A cart's rear axle rocks by 3.1° either way on two 16 x 45 mm pins that point along the direction of travel, and this part holds them on the axle's 88 mm wide top plate. From that plate's top and middle, the pins' axis lies 12.5 mm up, and they turn in bushes 20 mm long whose flange faces start 77.2 mm to front and rear; M10 threads, 12 mm deep, lie at ±28 mm along and ±89.5 mm across. A 72 mm gearbox rises through the middle, 10 mm off centre along travel; frame rails stand at ±102 mm across and a floor plate hangs 37 mm up. Each bush presses down with up to 4 kN when the cart brakes on a bump, in road spray; 100 a year.

The gearbox stands exactly where a simple pivot shaft would run. So the part is a ring round it, with a 74 mm bore, two arms for separate pins and two feet for the screws, milled in one piece from 6061-T6.

It is 25 mm thick, which puts the pin axis at mid-height with 4.5 mm of metal above and below. The pins are pressed 22 mm deep into seats of 15.98 mm. The load acts 87 mm from the middle. On the side away from the gearbox the plate supports the arm up to 44 mm, so the 32 x 25 mm arm bends with 4 kN x 43 mm = 172 Nm, or 52 MPa. On the gearbox's side the bore reaches 47 mm, past the plate's edge, and the arm hangs on two limbs of the ring, each 13 x 25 mm. Where the arm's fillet runs out, 25° round the ring, each limb carries 2 kN at 38 mm along and 18 mm across: about 65 Nm of bending and 53 Nm of twist, or 48 MPa and 51 MPa of shear, together about 100 MPa. That is the weakest section; 6061-T6 yields at about 275 MPa. The arms end at 77 mm, 0.2 mm short of each bush flange.

The feet are cut down to 13 mm. M10 x 25 screws then use all 12 mm of thread. On full-height feet their 10 mm high heads would strike the floor plate when the axle rocks. Inner corners have 9 mm radii for a sturdy cutter.

CAD program (build123d, mm):

```python
"""Saddle."""

from build123d import *

CLEAR = {3: 3.4, 4: 4.5, 5: 5.5, 6: 6.6, 8: 9, 10: 11}
LEAD_IN = 0.5
TUBE = 30
FRAME_Y = 132  # outer faces
INNER_Y = FRAME_Y - TUBE
LUG = 25
AXLE_BOLTS = [(u, y) for u in (-28, 28) for y in (LUG / 2 - INNER_Y, INNER_Y - LUG / 2)]
SADDLE_T, SADDLE_W, SADDLE_Y, SADDLE_U, SADDLE_ARM_W = 25, 78, 99, 77, 32
SADDLE_RING_D, SADDLE_BORE, SADDLE_R, SADDLE_FOOT_Y, SADDLE_FOOT_T = 100, 74, 9, 74, 13
PIVOT_D = 16
PIVOT_SEAT_D = 15.98
PIVOT_SEAT_L = 22
CRANK_U = -10
X = Vector(1, 0, 0)
Y = Vector(0, 1, 0)
CENTRE = [(0, 0)]
STANDING = (Align.CENTER, Align.CENTER, Align.MIN)


def block(x, y, z, mode=Mode.ADD):
    with Locations((min(x), min(y), min(z))):
        Box(abs(x[1] - x[0]), abs(y[1] - y[0]), abs(z[1] - z[0]), align=Align.MIN, mode=mode)


def about(size, middle=0):
    return middle - size / 2, middle + size / 2


def boss(d, z, at=CENTRE, plane=Plane.XY, mode=Mode.ADD):
    with Locations(plane.offset(min(z))), Locations(*at):
        Cylinder(d / 2, abs(z[1] - z[0]), align=STANDING, mode=mode)


def holes(d, z, at=CENTRE, plane=Plane.XY):
    boss(d, z, at, plane, Mode.SUBTRACT)


def sink(d, z, at=CENTRE, plane=Plane.XY, size=LEAD_IN, below=False):
    """A chamfer at the mouth of holes that open at z."""
    radii = (d / 2 + size, d / 2) if below else (d / 2, d / 2 + size)
    with Locations(plane.offset(z if below else z - size)), Locations(*at):
        Cone(*radii, size, align=STANDING, mode=Mode.SUBTRACT)


def blind(d, depth, at, face):
    """Drilled holes that end in the drill's point."""
    holes(d, (-depth, 0), at, face)
    with Locations(face.offset(-depth - 0.3 * d)), Locations(*at):
        Cone(0, d / 2, 0.3 * d, align=STANDING, mode=Mode.SUBTRACT)


with BuildPart() as saddle:
    with BuildSketch() as plan:
        Rectangle(SADDLE_W, 2 * SADDLE_Y)
        Rectangle(2 * SADDLE_U, SADDLE_ARM_W)
        with Locations((CRANK_U, 0)):
            Circle(SADDLE_RING_D / 2)
        fillet(plan.vertices().filter_by(lambda v: abs(v.X) < SADDLE_U - 1), SADDLE_R)
    extrude(amount=SADDLE_T)
    holes(SADDLE_BORE, (0, SADDLE_T), [(CRANK_U, 0)])
    sink(SADDLE_BORE, 0, [(CRANK_U, 0)], below=True)
    holes(CLEAR[10], (0, SADDLE_T), AXLE_BOLTS)
    for way in (1, -1):
        block(about(SADDLE_W), (way * SADDLE_FOOT_Y, way * SADDLE_Y), (SADDLE_FOOT_T, SADDLE_T), Mode.SUBTRACT)
        end = Plane((way * SADDLE_U, 0, SADDLE_T / 2), Y, X * way)
        holes(PIVOT_SEAT_D, (-PIVOT_SEAT_L, 0), plane=end)
        blind(PIVOT_D - 0.5, PIVOT_SEAT_L, CENTRE, end)
        sink(PIVOT_SEAT_D, 0, plane=end)

result = saddle.part
```
